Two pillow blocks carry the rocking neck of an outdoor display animal, one on each of two 38.1 mm square tubes with 2 mm walls, and each needs a firm seat on top of its tube. The block's foot is 165 x 48 mm and 17 mm thick, with its length along the tube; two M14 x 35 screws, 121 mm apart, come down through slots in it with 2.5 mm washers. The load swings between about 3.5 kN down and 1.3 kN up as drive and wind change, and 60 seats are made a year.

A 2 mm tube wall can neither hold M14 threads nor stay flat under a cast foot, so a thick plate goes between. The screw passes 2.5 mm of washer and 17 mm of foot, which leaves 15.5 mm. Plate of 19.05 mm takes all of that, 1.1 times the thread diameter, and the screw still ends 3.5 mm above the tube.

The plate is 170 x 50 mm, slightly larger than the foot, so the casting is supported to its edges. It overhangs the 38.1 mm tube by 6 mm on each side, and the weld runs in the corner under that overhang, clear of the seat.

S235 is laser-cut with both holes, tapped M14 and welded on. Paint is masked from the threads. The blocks' own slots take up any error in the spacing.

The model, in CadQuery:

```python
"""Bearing pad."""

import cadquery as cq

SLAB = 19.05
LEFT, RIGHT = SIDES = (-1, 1)
PILLOW_BOLTS = 121
PILLOW_FOOT = (165, 48, 17)
outline = (PILLOW_FOOT[0] + 5, PILLOW_FOOT[1] + 2)
thick = SLAB
radius = 3
holes = [(side * PILLOW_BOLTS / 2, 0, 14) for side in SIDES]

flat = (
    cq.Workplane("XY")
    .rect(*outline)
    .extrude(thick)
    .edges("|Z")
    .fillet(radius)
)
for x, y, d in holes:
    flat = flat.cut(cq.Workplane("XY").center(x, y).circle(d / 2).extrude(thick))

result = flat
```
